To swing a press head aside, the operator pushes an upright handle with up to 50 N, and this arm joins that handle to the head. It mounts under a flat 6 mm steel tray; datum is the tray's underside, with x to the right and y to the rear. The tray has M6 threads at (-172, 22), (-146, 6) and (-146, 31), and an M5 pan-head screw, 9.5 mm across, stands out below it at (-168, -20). The handle's axis is at (-315, -163); its M12 stud reaches 14 mm below the datum, with a lock nut above. A hot cover lies 48 mm below the datum and can tilt 2°. 300 arms a year.

The handle stands about 245 mm from the middle of the screws, so 50 N gives 12 Nm at the mounting. That is a small load; what matters is that the arm feels stiff and reaches round to the handle.

I cast it in sand from A356, heat treated to T6, since the cranked outline, rib and boss then cost no machining. The plate is 7 mm thick. A 7 mm deep rib runs along its underside from the handle to the screws and stiffens it against up-and-down push. The arm's lowest point is 15 mm below the tray, well clear of the hot cover.

At the handle a boss brings the thickness to 15 mm, so the M12 stud has thread over its full 14 mm. Only the top is faced, to sit flat on the tray. An 11 mm hole clears the head of the M5 screw. Powder coating finishes it.

The model, in CadQuery:

```python
"""Handle arm."""

import math
import cadquery as cq

CLEAR = {3: 3.4, 4: 4.5, 5: 5.5, 6: 6.6, 8: 9, 10: 11}
STOCK = 3  # machining stock on the castings
HOOD_WALL = 3
HOOD_W = 384
SIDE_LEAN = 9
BLOCK_IN = 20
BLOCKS_ALONG = (-20, 115)
TRAY_T = 6
HANDLE, ARM_T, ARM_END_R, ARM_RIB_H = (-315, -163), 7, 20, 8
ARM_CORNERS = [(-186, 48, 4), (-326, -97, 14), (-335, -166, 0), (-295, -158, 0), (-290, -110, 14), (-181, -60, 4), (-135, 0, 8), (-135, 42, 8)]
ARM_SCREWS, HEAD_ROOM = [(-172, 22), (-146, 6), (-146, 31)], 11  # and a hole round the head of the M5 screw under the tray


def tan(degrees):
    return math.tan(math.radians(degrees))


WALL_IN = HOOD_WALL / math.cos(math.radians(SIDE_LEAN)) + TRAY_T * tan(SIDE_LEAN)  # a plastic cover stands round the tray: from the outside of its lower edge to its inside at the tray's top
BLOCK_SCREW = (-HOOD_W / 2 + WALL_IN + BLOCK_IN, BLOCKS_ALONG[0])


def rounded_polygon(corners, z):
    face = cq.Face.makeFromWires(cq.Wire.makePolygon([cq.Vector(x, y, z) for x, y, r in corners], close=True))
    for x, y, r in corners:
        if r:
            corner = min(face.Vertices(), key=lambda v: math.hypot(v.X - x, v.Y - y))
            face = face.fillet2D(r, [corner])
    return face


def drafted(outline, depth, draft):
    """A solid that goes down from its outline and narrows."""
    lower = outline.offset2D(-depth * tan(draft), "intersection")[0]
    return cq.Solid.makeLoft([outline, lower.translate(cq.Vector(0, 0, -depth))])


def arm_casting():
    """Its origin is on its top face, over the hot cover's middle."""
    x, y = HANDLE
    end = cq.Face.makeFromWires(cq.Wire.makeCircle(ARM_END_R + 0.4, cq.Vector(x, y, STOCK), cq.Vector(0, 0, 1)))
    plate = rounded_polygon(ARM_CORNERS, STOCK).fuse(end).clean().Faces()[0]
    arm = cq.Workplane(obj=drafted(plate.outerWire(), ARM_T + STOCK, 2))
    boss = cq.Solid.makeCone(
        ARM_END_R, ARM_END_R - ARM_RIB_H * tan(40), ARM_RIB_H, cq.Vector(x, y, -ARM_T), cq.Vector(0, 0, -1)
    )
    arm = arm.union(cq.Workplane(obj=boss))
    knee = (ARM_CORNERS[1][0] + 20, ARM_CORNERS[1][1] - 3)
    for (x0, y0), (x1, y1) in (((x, y), knee), (knee, (-170, -5))):  # the rib underneath
        slot = cq.Workplane("XY", origin=((x0 + x1) / 2, (y0 + y1) / 2, -ARM_T)).slot2D(
            math.hypot(x1 - x0, y1 - y0) + 28, 28, math.degrees(math.atan2(y1 - y0, x1 - x0))
        )
        arm = arm.union(cq.Workplane(obj=drafted(slot.val(), ARM_RIB_H - 1, 45)))
    return arm


arm = arm_casting().cut(cq.Workplane("XY").box(1000, 1000, 2 * STOCK, centered=(True, True, False)))
for points, d in (([HANDLE], 12), (ARM_SCREWS, CLEAR[6]), ([BLOCK_SCREW], HEAD_ROOM)):
    arm = arm.pushPoints(points).hole(d, ARM_T + ARM_RIB_H)

result = arm
```
